- This is the shell of a driven roll that feeds plastic film, 1740 mm wide and 0.5 mm thick, at 250 mm/s.
- Datum: the roll's axis, at mid-length.
- Ends: a steel journal with a plug of 69.8 mm diameter and 20 mm length goes into each end for good, flush with it.
- Side plates: inner faces at 885 mm either side of the datum; the shell must turn freely between them.
- Above: a rubber-covered roller of 60 mm diameter presses the film on the shell. Its axis can move from 81 down to 61 mm above the datum, and needs about 5 mm of travel in hand when it bears.
- Loads: 440 N from that roller, spread along the length (280 N from its two air cylinders, the rest from the 16 kg of roller and yoke); 11 N·m of drive torque. The bearings stand about 1800 mm apart.
- Clean hall, two shifts. Film must not wear or rust the surface.
- 30 needed yearly.

Stiffness matters more than strength, since the film must be gripped over its whole width. A steel tube of 76 mm outside and 70 mm bore weighs 9.5 kg. With the 440 N on top it sags 5 x 533 x 1800³ / (384 x 210,000 x 459,000) = 0.42 mm. The rubber doesn't take that up: at 440 / 1740 = 0.25 N/mm it yields less than 0.1 mm, so a plain rubber roller would grip the film at its edges and hardly in the middle. Before the pair is made, the rubber roller must be given a crown: 0.84 mm more diameter at the middle than at the ends, plus twice its own bend under that load.

At 76 mm the two rollers meet with their axes 68 mm apart, so 7 mm of travel stays in hand. The bore gives the plugs 0.2 mm of clearance for welding.

The shell is 1764 mm long: 12 mm wider than the film at each end, and 3 mm clear of each side plate. It is a plain cylinder, so it feeds the film at one speed over the whole width; the crown belongs on the rubber roller.

Drawn or welded tube isn't round or straight enough to feed true lengths, so the outside is turned on a long lathe. Hard chrome, 25 µm thick, goes on after the journals are welded in, and resists wear and rust.

The model, in CadQuery:

```python
"""Pull roll tube. Shell of the roll that feeds the film."""

import cadquery as cq

ROLLER_D = 76
ROLLER_BORE = 70
STATION_INSIDE = 1770
TUBE_LENGTH = STATION_INSIDE - 6

result = (
    cq.Workplane("XZ")
    .circle(ROLLER_D / 2)
    .circle(ROLLER_BORE / 2)
    .extrude(TUBE_LENGTH / 2, both=True)
)
```
